Back half of a toy robot's head. Datum: ear axis; y back, z up, seam y = 0.
- Outside, z/half width/depth, superelliptic (exponent about 2.3): −28.7/9.5/5.5, −22/23.5/19.5, −11/26.6/27.4, 3/26.3/29.6, 16/22.7/25.9, 25.5/15.3/17.6, 30/6.8/7.8.
- Face shell: 4.2 bosses for 2 mm screws at x ±12; tips at z 22.5, y 0 and z −22, y −16.5.
- Cheeks fill side windows, y/z: 0/20.8, 9.5/19.2, 17.5/10.5, 20/1, 19/−8, 15/−16.3, 8/−21, 0/−23.2. Their feet need backing at x ±15.5, z 21, and at the lower screws.
- Neck: 8 mm ball at z −21, O-ring 2.5 × 1.5 behind; 14.5 hole below.
- Cells 11.6 × 5.4 at x ±8.6, z −10.5, outer ends y 20.5; 1.95 for sprung contacts; screwed door.
- Speaker 20 × 4: z 15.5, y 13.
- Switch board: screws x ±9, z 3.2, y 21.6; button 5.6.
- Loads: 90 N head pull, 90 N pull and 110 N press on an ear, 30 N button press.
- 200,000 yearly.

Much in the head hangs on this shell, so I want it all from one moulding that opens front to back. ABS at 1.1 mm wall takes the ribs, bosses and staked pegs.

Four screw wells run from the back to the face's bosses. The lower pair reach 16.5 mm past the seam, so the face's bosses there stay short, and rims on the wells centre them. Ribs beside the upper wells back the cheeks' feet; the lower wells back the others.

The neck's socket is a half cup whose flat floor holds the ball between radii of 3.15 and 3.5 mm. With the face's half it carries 90 / (π(3.5² − 3.15²)) = 12 MPa. A thin tube inside seats the O-ring, and two ribs pinch it.

The cells get 12 mm pockets with a slot for each contact's tab and a peg to stake over it. A boss between them takes the door's screw. The speaker sits on a ledge in a ring rib, behind 19 small sound holes. Two bosses hold the switch board, and the button has a 6 mm hole.

The part in FreeCAD (millimetres):

```python
"""Rear head shell."""

import math
import FreeCAD as App
import Part
from FreeCAD import Vector

WALL, THIN_WALL = 1.1, 1.0
DRAFT, CORE_DRAFT, WELL_DRAFT = 0.7, 0.55, 1
PLAY, SNUG = 0.15, 0.2  # a side in running fits and seams; across in sockets and at pins
CORD = 1.5
BALL_RING = 2.5
BALL_SQUEEZE = 0.35
RING_PINCH = 0.3
RING_POCKET_D = BALL_RING + 2 * CORD - RING_PINCH
SCREW_D = 2
PILOT_D, CLEAR_D, BOSS_D, WELL_D = 1.6, 2.2, 4.2, 4.4
WELL_WALL = 1.0
WELL_FLOOR = 1.2
LEAD_IN = 0.3
EAR_RISE = 21
HEAD = ((-29, 3, 3, 2.5, 2.2, 2.2), (-28.7, 9.5, 10.5, 5.5, 2.5, 2.3), (-27.6, 15.5, 17.5, 10, 2.8, 2.3), (-25.5, 20, 22.5, 14.6, 2.8, 2.3),
        (-22, 23.5, 26.3, 19.5, 2.8, 2.3), (-17, 25.7, 28.6, 24.1, 2.8, 2.3), (-11, 26.6, 29.4, 27.4, 2.8, 2.3), (-4, 26.7, 29.4, 29.3, 2.8, 2.3),
        (3, 26.3, 28.4, 29.6, 2.8, 2.3), (10, 25, 26.1, 28.4, 2.8, 2.3), (16, 22.7, 22.9, 25.9, 2.8, 2.3), (21, 19.6, 19.1, 22.5, 2.7, 2.3),
        (25.5, 15.3, 14.3, 17.6, 2.6, 2.3), (28.5, 10.7, 9.5, 12.3, 2.4, 2.2), (30, 6.8, 5.8, 7.8, 2.2, 2.1), (30.8, 2.5, 2, 2.8, 2, 2))
CHEEK = ((0, 20.8, 9), (-8, 19.2, 9), (-14.2, 14, 9), (-18, 7.5, 9), (-20.6, 0.5, 9), (-22, -5.5, 9), (-24.3, -11.5, 9), (-25.4, -16.6, 9), (-18.5, -21.2, 9),
         (-8, -22.8, 9), (1, -23.2, 9), (8, -21, 9), (15, -16.3, 9), (19, -8, 9), (20, 1, 9), (17.5, 10.5, 9), (9.5, 19.2, 9))
RAIL_X = 15.5
RAIL_Z = 21
NECK_BALL_D = 8
NECK_STEM_D = 4.6
NECK_HOLE_D = 14.5
NECK_CUP, REAR_CUP_BORE = ((5.2, -3.8, 0.6), (5, 4.8, 4.6)), ((4, -2.1, 0.6), (3.95, 3.85, 3.7))
CUP_GAP, RING_SEAT_D, RING_SEAT_BORE, CUP_RIB_LEAN = 0.15, 4.6, 2.6, 50
CROWN_SCREW, CHIN_SCREW = (12, 22.5, 0), (12, -22, 16.5)  # x, z, and how far in front of the seam the well meets its boss
CROWN_WEB_W, CROWN_WEB_LEAN = 5, 42
HEAD_SCREWS = [((side * x, z), reach) for x, z, reach in (CROWN_SCREW, CHIN_SCREW) for side in (1, -1)]
CELL_H = 5.4
CELL_POCKET_D = 12
CELL_X, CELL_Z, DOOR_R, DOOR_Y = 8.6, -10.5, 7.6, 20.5
STRIP_T, CONTACT_ROOM = 0.2, 1.95
POCKET_FLOOR = DOOR_Y - CELL_H - CONTACT_ROOM
CONTACT_W = 3.4
CONTACT_ROOT = 5
CONTACT_PEG_D, CONTACT_PEG_AT, PEG_HEAD_D = 1.3, 1.9, 2.3
STAKE_H = 0.5
WASHER_T = 0.5
BAY_Y = DOOR_Y - STAKE_H - WASHER_T
SPEAKER_D = 20
SPEAKER_Y = 13
SPEAKER_Z = 15.5
BUTTON_D = 5.6
BUTTON_Z = 3.2
BUTTON_FLANGE = 1.1
BUTTON_PLAY = 0.4
SWITCH_H = 4.3
SWITCH_Y = 21.6
SWITCH_BOARD_H = 7.6
SWITCH_SCREW_X = 9


def ring(z, half, front, back, n_front, n_back, count=36):
    """Points round one level section, from the front: a superellipse that is widest at y = 0."""
    points = []
    for k in range(count):
        u, v = math.sin(math.tau * (k + 0.5) / count), -math.cos(math.tau * (k + 0.5) / count)
        n, depth = (n_back, back) if v > 0 else (n_front, front)
        r = (abs(u) ** n + abs(v) ** n) ** (-1 / n)
        points.append(Vector(half * r * u, depth * r * v, z))
    return points


def head_skin(grow=0.0):
    """The smooth body through the rows, grown outward square to its surface."""
    rings, grown = [ring(*row) for row in HEAD], []
    for i, points in enumerate(rings):
        below, above = rings[max(i - 1, 0)], rings[min(i + 1, len(rings) - 1)]
        normals = []
        for k, p in enumerate(points):
            if 0 < i < len(rings) - 1:
                rise = (above[k] - p).normalize() + (p - below[k]).normalize()
            else:
                rise = above[k] - below[k]
            normals.append((points[(k + 1) % len(points)] - points[k - 1]).cross(rise).normalize())
        if i in (0, len(rings) - 1):
            lift = sum(n.z for n in normals) / len(normals)
            normals = [Vector(n.x, n.y, lift) for n in normals]
        curve = Part.BSplineCurve()
        curve.interpolate(Points=[p + n * grow for p, n in zip(points, normals)], PeriodicFlag=True,
                          Parameters=[float(k) for k in range(len(points) + 1)])
        grown.append(Part.Wire([curve.toShape()]))
    return Part.makeLoft(grown, True, False, False, 8)


def both(half):
    """A symmetric outline from its right half."""
    return (*half, *((-u, v, r) for u, v, r in reversed(half)))


def outline(corners, depth, grow=0.0):
    """A closed outline with rounded corners, grown outward."""
    points = [Vector(u, v, depth) for u, v, _ in corners]
    sides = [b - a for a, b in zip(points, points[1:] + points[:1])]
    turn = math.copysign(1, sum(p.cross(s).z for p, s in zip(points, sides)))
    out = [Vector(s.y, -s.x, 0).normalize() * turn for s in sides]
    points = [p + (out[k - 1] + out[k]) * (grow / max(1 + out[k - 1].dot(out[k]), 0.5)) for k, p in enumerate(points)]
    edges = []
    for k, (_, _, r) in enumerate(corners):
        after = (k + 1) % len(points)
        back, on, end = min(r / sides[k - 1].Length, 0.5), min(r / sides[k].Length, 0.5), 1 - min(corners[after][2] / sides[k].Length, 0.5)
        step = points[after] - points[k]
        if r:
            curve = Part.BezierCurve()
            curve.setPoles([points[k] + (points[k - 1] - points[k]) * back, points[k], points[k] + step * on])
            edges.append(curve.toShape())
        if end - on > 1e-6:
            edges.append(Part.LineSegment(points[k] + step * on, points[k] + step * end).toShape())
    return Part.Wire(edges)


def prism(corners, plane, start, end, draft=0.0):
    """An outline drawn from start to end along the plane's normal; with draft it narrows toward the end."""
    near = outline(corners, start)
    if draft:
        far = outline(corners, end, -abs(end - start) * math.tan(math.radians(draft)))
        solid = Part.makeLoft([near, far], True, True)
    else:
        solid = Part.Face(near).extrude(Vector(0, 0, end - start))
    return solid.transformed(plane.toMatrix())


def post(plane, at, d, start, end, draft=0.0):
    """A round post or hole, d across at start; with draft it narrows toward the end."""
    base, length = plane.multVec(Vector(at[0], at[1], start)), abs(end - start)
    way = plane.Rotation.multVec(Vector(0, 0, math.copysign(1, end - start)))
    if not draft:
        return Part.makeCylinder(d / 2, length, base, way)
    return Part.makeCone(d / 2, d / 2 - length * math.tan(math.radians(draft)), length, base, way)


def rectangle(u0, u1, v0, v1, r=0.3):
    return (u0, v0, r), (u1, v0, r), (u1, v1, r), (u0, v1, r)


def within(body, *tools):
    """What each tool has in common with the body."""
    return [solid for tool in tools for solid in body.common(tool).Solids]


def boss(plane, at, start, end, limit):
    """A screw boss that grows from its tip at start into the wall."""
    return within(limit, post(plane, at, BOSS_D, start, end, -DRAFT))


def pilot(plane, at, start, way, depth):
    """The pilot hole of a thread-forming screw, with its lead-in."""
    hole = post(plane, at, PILOT_D + 0.05, start, start + way * depth, CORE_DRAFT)
    return hole.fuse(post(plane, at, SCREW_D, start, start + way * LEAD_IN, 45))


def well(plane, at, floor, end, grow=0.0, d=WELL_D):
    """The well that a screw's head lies in; grown, it is the wall round it."""
    return post(plane, at, d + 2 * grow, floor - math.copysign(grow * WELL_FLOOR / WELL_WALL, end - floor), end, -WELL_DRAFT)


def well_rim(at, reach):
    """The rim on a rear shell's screw well that leads in and locates the boss of the front shell."""
    return post(FACING, at, WELL_D + 1.94, reach - 0.3, reach + 1, 1.2).cut(post(FACING, at, BOSS_D + PLAY / 2, reach - 0.4, reach + 2, -8))


def ring_rise(ball_d, squeeze=BALL_SQUEEZE):
    """From a ball's centre to the middle plane of the O-ring that presses on it."""
    return math.sqrt((ball_d / 2 + CORD / 2 - squeeze) ** 2 - (BALL_RING / 2 + CORD / 2) ** 2)


def ring_floor(ball_d):
    return ring_rise(ball_d) + CORD / 2


LEVEL = App.Placement()
FACING = App.Placement(Vector(0, 0, 0), App.Rotation(Vector(1, 0, 0), 90))  # u is x, v is z, depth is toward the front
SIDEWAYS = App.Placement(Vector(0, 0, 0), App.Rotation(Vector(1, 1, 1), 120))  # u is y, v is z, depth is x


def cheek_windows():
    return [prism(CHEEK, SIDEWAYS, side * 12, side * 60) for side in (1, -1)]


def neck_hole():
    return post(LEVEL, (0, 0), NECK_HOLE_D, -26.4, -60)


def neck_cup():
    """A flat-bottomed tube from the wall, whose hollowed end is half of the neck's socket, with a keel down to the shell's floor."""
    section, end = App.Placement(Vector(0, 0, -EAR_RISE), FACING.Rotation), -32
    keel = prism(rectangle(-THIN_WALL / 2, THIN_WALL / 2, -11, NECK_CUP[0][1] + 0.6), section, -(NECK_HOLE_D / 2 + 0.5), end, draft=-CORE_DRAFT)
    tube = prism(both(NECK_CUP), section, -CUP_GAP, end, draft=-CORE_DRAFT)
    bore = prism(both(REAR_CUP_BORE), section, 0, end, draft=CORE_DRAFT)
    # A thin tube in the bore seats the O-ring all round, and its two ribs pinch the ring against the floor. Two webs tie the cup to the lower screw wells
    rib = prism(rectangle(-THIN_WALL / 2, THIN_WALL / 2, 0, 6), section, 1, end - 1, draft=-CORE_DRAFT)
    ribs = [rib.rotated(section.Base, Vector(0, -1, 0), hand * CUP_RIB_LEAN) for hand in (1, -1)]
    bore = bore.cut([post(section, (0, 0), RING_SEAT_D, -2, end - 1, -CORE_DRAFT), *ribs])
    bore = bore.fuse(post(section, (0, 0), RING_SEAT_BORE, 0, end, CORE_DRAFT))
    x, z, _ = CHIN_SCREW
    webs = [prism(rectangle(hand * (NECK_CUP[0][0] - 0.8), hand * x, z - THIN_WALL / 2, z + THIN_WALL / 2), FACING, -0.5, end, draft=-CORE_DRAFT)
            for hand in (1, -1)]
    cup = head_skin(-WALL / 2).common(tube.fuse([keel, *webs]))
    cup = cup.cut(within(head_skin(-WALL - 0.1), bore))
    cup = cup.cut(Part.makeSphere((NECK_BALL_D + SNUG) / 2, Vector(0, SNUG / 2, -EAR_RISE), Vector(0, 1, 0)))
    cup = cup.cut(post(LEVEL, (0, 0), NECK_STEM_D + 0.3, -EAR_RISE, -EAR_RISE - 6, -15))
    return cup.cut(post(section, (0, 0), RING_POCKET_D, -ring_floor(NECK_BALL_D), 0, -CORE_DRAFT))


def cheek_rails():
    """Ribs from the upper screws outward. The cheeks' upper feet stand on their edges, and the lower feet on the lower screw wells."""
    rails = [rectangle(hand * (CROWN_SCREW[0] + 0.6), hand * RAIL_X, RAIL_Z - WALL / 2, RAIL_Z + WALL / 2, 0.2) for hand in (1, -1)]
    return [prism(rail, FACING, 0, -25, draft=-CORE_DRAFT) for rail in rails]


def door_slot(r, depth):
    """The outline of the cell door's recess."""
    low, high = CELL_Z - r, CELL_Z + r
    return Part.Wire([
        Part.LineSegment(Vector(-CELL_X, low, depth), Vector(CELL_X, low, depth)).toShape(),
        Part.Arc(Vector(CELL_X, low, depth), Vector(CELL_X + r, CELL_Z, depth), Vector(CELL_X, high, depth)).toShape(),
        Part.LineSegment(Vector(CELL_X, high, depth), Vector(-CELL_X, high, depth)).toShape(),
        Part.Arc(Vector(-CELL_X, high, depth), Vector(-CELL_X - r, CELL_Z, depth), Vector(-CELL_X, low, depth)).toShape()])


def door_room(grow=0.0, draft=DRAFT):
    """The recess for the cell door; grown, it is the wall round it."""
    r, start = DOOR_R + grow, -BAY_Y + grow
    room = Part.makeLoft([door_slot(r, start), door_slot(r + 14 * math.tan(math.radians(draft)), start - 14)], True, True)
    return room.transformed(FACING.toMatrix())


def cell_pockets(grow=0.0):
    return [post(FACING, (side * CELL_X, CELL_Z), CELL_POCKET_D + 2 * grow, -POCKET_FLOOR + grow, -DOOR_Y, -1.5) for side in (1, -1)]


def head_wells(grow=0.0):
    return [well(FACING, at, reach - WELL_FLOOR, -34, grow) for at, reach in HEAD_SCREWS]


staked = True  # draws the contacts' pegs with their heads formed; the mould is made from False, which draws them straight

limit, speaker = head_skin(-WALL / 3), (0, SPEAKER_Z)
shell = head_skin().common(Part.makeBox(60, 40, 80, Vector(-30, 0, -40)))
shell = shell.cut(head_skin(-WALL))
shell = shell.cut([*cheek_windows(), neck_hole()])
shell = shell.fuse(neck_cup())
shell = shell.fuse(within(head_skin(-WALL / 2), *cheek_rails()))

# The crown's wells lie close to the wall, and are joined to it fully
x, z, _ = CROWN_SCREW
webs = []
for side in (1, -1):
    lean = App.Placement(Vector(side * x, 0, z), App.Rotation(Vector(0, 1, 0), side * CROWN_WEB_LEAN))
    webs.append(prism(rectangle(-CROWN_WEB_W / 2, CROWN_WEB_W / 2, 0, 6, 0), lean * FACING, 0, -20, draft=-CORE_DRAFT))
shell = shell.fuse(within(head_skin(-WALL * 2 / 3), *webs))

# Ring rib with a ledge for the speaker, open below for the switch board
rib = post(FACING, speaker, SPEAKER_D + 2.4, -SPEAKER_Y + 2, -34, -WELL_DRAFT)
rib = rib.cut(post(FACING, speaker, SPEAKER_D + 2 * PLAY, -SPEAKER_Y, -SPEAKER_Y + 3, -1.5))
rib = rib.cut(post(FACING, speaker, SPEAKER_D - 1.1, -SPEAKER_Y + 1, -35, WELL_DRAFT))
rib = rib.cut(prism(rectangle(-20, 20, -9, BUTTON_Z + SWITCH_BOARD_H / 2 + 0.9), FACING, 0, -36, draft=DRAFT))
shell = shell.fuse(within(limit, rib))

# Cell bay, screw wells, and the bosses of the door and the switch board
switch_screws = [(side * SWITCH_SCREW_X, BUTTON_Z) for side in (1, -1)]
button_wall = post(FACING, (0, BUTTON_Z), BUTTON_D + 3.4, -SWITCH_Y - SWITCH_H - BUTTON_FLANGE - BUTTON_PLAY, -34)
shell = shell.fuse(within(limit, door_room(WELL_WALL), *head_wells(WELL_WALL), button_wall))
shell = shell.fuse([*cell_pockets(WELL_WALL), post(FACING, (0, CELL_Z), BOSS_D, -POCKET_FLOOR + WELL_WALL, -BAY_Y, -DRAFT)])
shell = shell.fuse([solid for at in switch_screws for solid in boss(FACING, at, -SWITCH_Y, -34, limit)])
shell = shell.cut([door_room(), *head_wells()])
shell = shell.cut(cell_pockets())
shell = shell.cut([pilot(FACING, (0, CELL_Z), -BAY_Y, 1, 6.3), *(pilot(FACING, at, -SWITCH_Y, -1, 5.6) for at in switch_screws)])
shell = shell.cut([post(FACING, at, CLEAR_D, reach + 1, reach - WELL_FLOOR - 1) for at, reach in HEAD_SCREWS])
rail_ways = [prism(rectangle(side * x, side * 20, z - 5, RAIL_Z + WALL / 2 + PLAY, 0), FACING, 0, 2, draft=-2) for side in (1, -1)]
shell = shell.fuse([solid for screw in HEAD_SCREWS for solid in well_rim(*screw).cut(rail_ways).Solids])

# Pegs that are staked over the contacts, and slots for the contacts' tabs
strip = POCKET_FLOOR + STRIP_T
for at in [(side * CELL_X, CELL_Z + CONTACT_ROOT - CONTACT_PEG_AT) for side in (1, -1)]:
    if staked:
        head = post(FACING, at, PEG_HEAD_D, -strip, -strip - STAKE_H)
    else:
        head = post(FACING, at, CONTACT_PEG_D, -strip, -strip - STAKE_H * (PEG_HEAD_D / CONTACT_PEG_D) ** 2)
    shell = shell.fuse(post(FACING, at, CONTACT_PEG_D, -POCKET_FLOOR + 0.5, -strip).fuse(head))
slot_w = CONTACT_W + 2 * PLAY
shell = shell.cut([Part.makeBox(slot_w, 3, 1, Vector(side * CELL_X - slot_w / 2, POCKET_FLOOR + 0.1 - 3, CELL_Z + CONTACT_ROOT - 0.5))
                   for side in (1, -1)])

# Button hole and speaker grille
holes = [post(FACING, (0, BUTTON_Z), BUTTON_D + 2 * SNUG, -SPEAKER_Y, -SPEAKER_Y - 20)]
for r, count in ((0, 1), (3.4, 6), (6.6, 12)):
    for k in range(count):
        angle = math.tau * k / count
        holes.append(post(FACING, (r * math.cos(angle), SPEAKER_Z + r * math.sin(angle)), 1.8, -SPEAKER_Y, -SPEAKER_Y - 20))
shell = shell.cut(holes)

result = shell.removeSplitter()
Part.show(result)
```
